On a small quadcopter, the user's finger has to reach a switch that sits well below the outer shell. This piece bridges the distance. Heights are from the floor, on the switch's axis.

- Switch plunger: 3.5 mm across, top at z = 37.3, travel 0.25 mm, force 1.6 N. The switch's body ends at z = 31.3.
- Shell: a round hole about 7.1 mm wide. Its lower rim is at z = 41.1 and the outer surface at about z = 44.
- The shell goes on from above after this piece is in place.
- The piece must not fall out in any position, nor jam in the hole.
- The user should find it by touch.
- 100,000 a year, for dry use.

The shell can do the retaining, so the button needs no clip or glue. It slips over the plunger with a 3.7 mm bore, 2.5 mm deep, and rests on the plunger's top. An 8.6 mm flange cannot pass the 7.1 mm hole. It can rise only 0.7 mm before it meets the rim, much less than the bore's depth, so the button always stays on the plunger.

The visible part is 6.4 mm across and leaves over 0.3 mm all round, which allows for some offset between switch and shell. Its top is at z = 44.9, a little proud of the surface at the hole's middle, with a rounded edge.

A narrower blind hole continues above the plunger to keep the centre from becoming a thick lump that would sink; 1.5 mm remains at the top. The shape is fully round and parts under the flange, which makes a simple injection moulding in ABS.

CAD program (CadQuery, mm):

```python
"""Power button. A cap that slips over the switch's plunger; its flange keeps it under the canopy."""

import cadquery as cq

BOARD_Z = 27
BOARD_THICK = 0.8
SWITCH_HIGH = 9.5
PLUNGER_D = 3.5
BUTTON_D = 6.4
BUTTON_TOP = 44.9
BUTTON_FLANGE_Z = 39.4
BUTTON_FLANGE_R = 4.3
BOARD_TOP = BOARD_Z + BOARD_THICK

plunger_top = BOARD_TOP + SWITCH_HIGH
low, flange, bore = plunger_top - 2.5, BUTTON_FLANGE_Z, PLUNGER_D / 2 + 0.1
section = [
    (bore + 0.2, low), (2.9, low), (3, flange), (BUTTON_FLANGE_R, flange),
    (BUTTON_FLANGE_R, flange + 1), (BUTTON_D / 2, flange + 1), (BUTTON_D / 2 - 0.06, BUTTON_TOP),
    (0, BUTTON_TOP), (0, BUTTON_TOP - 1.5), (1.25, BUTTON_TOP - 1.5),
    (1.35, plunger_top), (bore, plunger_top), (bore, low + 0.3),
]
button = (
    cq.Workplane("XZ")
    .polyline(section).close()
    .revolve(360, (0, 0), (0, 1))
    .edges("%CIRCLE and >Z").fillet(0.7)
)

result = button
```
